A coil spring presses a crawler's cleaning head to the floor by pushing on a 20 mm round bar, and it needs a seat there. The spring is 26 mm outside and 17 mm inside, and its end must sit 13 mm from the bar's axis, at right angles to the bar. It pushes with 320 to 800 N as the bar travels 3 mm each way. Two plates, 28 mm apart, stand either side of the seat, across the bar. It works wet and gritty, and we need 40 a year.

The seat has to stay on the bar and keep the spring centred without touching the plates. I make it a round block, 27 mm across, which leaves 0.5 mm to each plate and covers the whole 26 mm spring. The bar passes through a reamed 20.1 mm cross hole, so the block can't fall off when the spring is slack and can turn a little as the bar moves.

The block reaches 13 mm to each side of the bar's axis, which leaves about 3 mm of metal over the hole. The spring's push goes straight through that into the bar. A 16.5 mm pilot, 6 mm high and chamfered, enters the spring's 17 mm bore.

It is turned from 304, then drilled and reamed across.

CAD program (build123d, mm):

```python
"""Spring shoe. The lever bar passes through it along x."""

from build123d import *

BAR_D = 20
SHOE_D, SHOE_TOP, SPRING_PILOT, PILOT_L = 27, 13, 16.5, 6
X, Y, Z = Vector(1, 0, 0), Vector(0, 1, 0), Vector(0, 0, 1)
CUT = Mode.SUBTRACT


def at(origin, z_dir=Z, x_dir=None):
    """A place: its origin, where the piece's z points, and where its x points."""
    z_dir = Vector(z_dir).normalized()
    return Location(Plane(origin, x_dir if x_dir is not None else (Y if abs(z_dir.X) > 0.999 else X - z_dir * z_dir.X), z_dir))


def half_section(points):
    """The sketch of a turned shape from its corners (diameter, z), or (diameter, z, chamfer)."""
    plain, corners = [Vector(p[0] / 2, p[1]) for p in points], []
    for k, p in enumerate(points):
        near = (plain[k - 1], plain[(k + 1) % len(points)])
        corners += [plain[k] + (q - plain[k]).normalized() * p[2] for q in near] if len(p) > 2 else [plain[k]]
    with BuildSketch(Plane.XZ) as section:
        Polygon(*corners, align=None)
    return section.sketch


def turned(*points):
    revolve(half_section(points), Axis.Z)


with BuildPart() as shoe:
    turned((0, -SHOE_TOP), (SHOE_D, -SHOE_TOP, 1), (SHOE_D, SHOE_TOP, 0.3), (SPRING_PILOT, SHOE_TOP), (SPRING_PILOT, SHOE_TOP + PILOT_L, 1), (0, SHOE_TOP + PILOT_L))
    with Locations(at((0, 0, 0), X)):
        Cylinder(BAR_D / 2 + 0.05, 2 * SHOE_D, mode=CUT)

result = shoe.part
```
